The short-circuit magnet of a 63 A breaker has a steel plunger inside a coil of thick copper wire. This part guides the plunger and keeps it off the wire.

Datum: coil's axis and the inner face of the yoke leg that holds the fixed core; x into the coil (mm).

- Plunger: 5 mm across, 9 mm long, 3 mm of travel. A spring drives it back, away from the core, with 3 N at rest; end its return here.
- Fixed core: 5.15 mm across, reaching from x 0 to 5.
- Around it: a contact strip with a 7 mm notch at x 0 to 1, the coil, 7.2 mm inside over bare wire and 6.9 mm over its 0.15 mm coat, at x 1 to 12.5, and the yoke's 7 mm fork at x 13 to 14.
- Case wall: x 18.
- The coil gives off about 1 W at rated current, in air up to 40 °C outside the case.
- 300,000 a year.

Core, stroke and plunger lie in line, so the bore is 5 + 3 + 9 = 17 mm deep. A 0.8 mm floor closes it and stops the returning plunger. That makes 17.8 mm, 0.2 mm short of the case wall, which backs the floor. At the other end the yoke's leg holds the tube in, so it needs no fastening.

Across, little is left between plunger and coil. A 6.9 mm tube would slip through the 7 mm notch and fork. But the coated coil is 6.9 mm inside too, so such a tube would have no play there and might jam. The outside is therefore 6.7 mm, for 0.2 mm of play. At the floor the bore is 5.25 mm, 0.25 mm over the plunger so that it slides freely. Between them remains a wall of (6.7 - 5.25) / 2 = 0.725 mm.

A wall that thin beside a warm coil needs a stiff, heat-resistant plastic, and the plunger's play should not change with moisture. PBT-GF30 V0 suits both.

It is injection moulded in a tool split along the axis. A sliding core forms the bore. Were the bore straight over all its 17 mm, the glass-filled plastic, shrinking onto the core, would drag or stick when the core is pulled. So the bore has 0.25° of draft a side, from 5.25 mm at the floor to 5.4 mm at the mouth. The wall at the mouth is (6.7 - 5.4) / 2 = 0.65 mm, and the play at the plunger's front end grows to about 0.35 mm at the end of the stroke, which still guides it.

CAD program (build123d, mm):

```python
"""Coil tube, its axis on z. The brief's x 0 lies at z = -3, and its x runs toward -z."""

from build123d import *

YOKE_X = (-17, -2)
YOKE_T = 1
TUBE_D = 6.7
TUBE_BORE = 5.25  # at the floor
MOUTH_BORE = 5.4  # 0.25 degrees of draft a side, for the sliding core
TUBE_END = -20.8
TUBE_FLOOR = 0.8


def outline(*corners, mode=Mode.ADD):
    """A polygon; a third number rounds that corner."""
    face = Face(Wire.make_polygon([c[:2] for c in corners]))
    for x, z, r in (c for c in corners if len(c) > 2):
        face = face.fillet_2d(r, [face.vertices().sort_by_distance((x, z, 0))[0]])
    add(face if face.normal_at().Z > 0 else -face, mode=mode)


TUBE_MOUTH = YOKE_X[1] - YOKE_T


def tube_profile(flanges=()):
    floor = TUBE_END + TUBE_FLOOR
    return [(0, TUBE_END), (TUBE_D / 2, TUBE_END), *flanges, (MOUTH_BORE / 2, TUBE_MOUTH), (TUBE_BORE / 2, floor), (0, floor)]


profile = tube_profile([(TUBE_D / 2, TUBE_MOUTH)])

with BuildPart() as part:
    with BuildSketch(Plane.XZ):
        outline(*profile)
    revolve(axis=Axis.Z)

result = part.part
```
